An impeller in a crop sprayer's pump turns at 9,000 rpm on a fixed spindle, immersed in plant-protection liquid, and is sucked toward the inlet with an estimated 84 N, which the spindle must hold. The spindle is fixed in a blind plastic hole of 3.96 mm diameter and 7 mm depth; counted from the bottom of that hole, the thrust face of the impeller's carbon bush (4.1 mm bore) lies at 31.5 mm, followed by a 0.1 mm gap and a loose ceramic washer 1 mm thick, 12 mm across and 4.1 mm in the bore. The liquid enters past the spindle's free end, so nothing there may be wider than the washer; the pumps need 40,000 spindles a year.

A pin with a head, in these numbers, is a job for cold heading. The wire is 316 stainless, which resists the chemicals and gives the bush a smooth drawn surface to run on.

The shank is 4 mm and 32.6 mm long under the head: 31.5 mm to the bush, 0.1 mm gap and 1 mm washer. With its tip on the bottom of the hole, this length sets the running gap without adjustment.

The head is 7.5 mm across and 1.5 mm high. It backs the washer on about 31 mm², so 84 N presses with 2.7 MPa, and it stays well inside the washer's edge, clear of the inflow. Forming it takes 5.3 mm of wire, 1.3 diameters, which upsets in one blow without buckling.

The shank carries only 84 / 12.6 = 7 MPa. The tip is chamfered to start in its hole. A plain tip would have a squeeze of only 0.04 mm there, which plastic loses with time and which is no sure hold against 84 N that pull it out. So the 6 mm behind the chamfer have a rolled diamond knurl, 4.06 mm across its crests, which bite 0.05 mm into the hole's wall; the program draws it as a plain band of that diameter. The plastic in it carries 84 / 75 = 1.1 MPa in shear, and the tip still passes the 4.1 mm bores of washer and bush.

CAD program (build123d, mm):

```python
"""Pump spindle. Its head backs the thrust washer; its knurled tip is pressed into the blind hole.

z = 0 is the head's face under the washer; z runs to the tip, which stands on the hole's bottom at SPINDLE_LENGTH.
CAN_END, IMPELLER_BACK and SPINDLE_Z are heights in the pump, where the hole's bottom lies at CAN_END - 2.
"""

from build123d import *

CAN_END = 56
SPINDLE_D = 4


def outline(corners):
    """A face through corners (x, y), or (x, y, radius) where they are rounded."""
    clockwise = sum(a[0] * b[1] - a[1] * b[0] for a, b in zip(corners, [*corners[1:], corners[0]])) < 0
    face = Face(Wire.make_polygon([c[:2] for c in (corners[::-1] if clockwise else corners)]))
    for c in corners:
        if len(c) == 3:
            face = face.fillet_2d(c[2], [face.vertices().sort_by_distance((c[0], c[1], 0))[0]])
    return face


def turn(profile, mode=Mode.ADD, on=Location()):
    """Revolves a profile of (radius, height) corners about z."""
    return revolve(on * (Plane.XZ * outline(profile)), Axis.Z.located(on), mode=mode)


IMPELLER_BACK = 25
PUMP_BUSH_FLANGE = 2.5
THRUST_T = 1
SPINDLE_Z = IMPELLER_BACK - PUMP_BUSH_FLANGE - 0.1 - THRUST_T
SPINDLE_HEAD, SPINDLE_LENGTH = (7.5, 1.5), CAN_END - 2 - SPINDLE_Z
KNURL_D, KNURL_START = 4.06, SPINDLE_LENGTH - 0.4 - 6  # a rolled diamond knurl, drawn as a plain band across its crests; it passes the bush's 4.1 mm bore
SPINDLE_PROFILE = [(0, -SPINDLE_HEAD[1]), (SPINDLE_HEAD[0] / 2, -SPINDLE_HEAD[1]), (SPINDLE_HEAD[0] / 2, 0), (SPINDLE_D / 2, 0),
                   (SPINDLE_D / 2, KNURL_START), (KNURL_D / 2, KNURL_START),
                   (KNURL_D / 2, SPINDLE_LENGTH - 0.4), (SPINDLE_D / 2 - 0.4, SPINDLE_LENGTH), (0, SPINDLE_LENGTH)]

with BuildPart() as spindle:
    turn(SPINDLE_PROFILE)

result = spindle.part
```
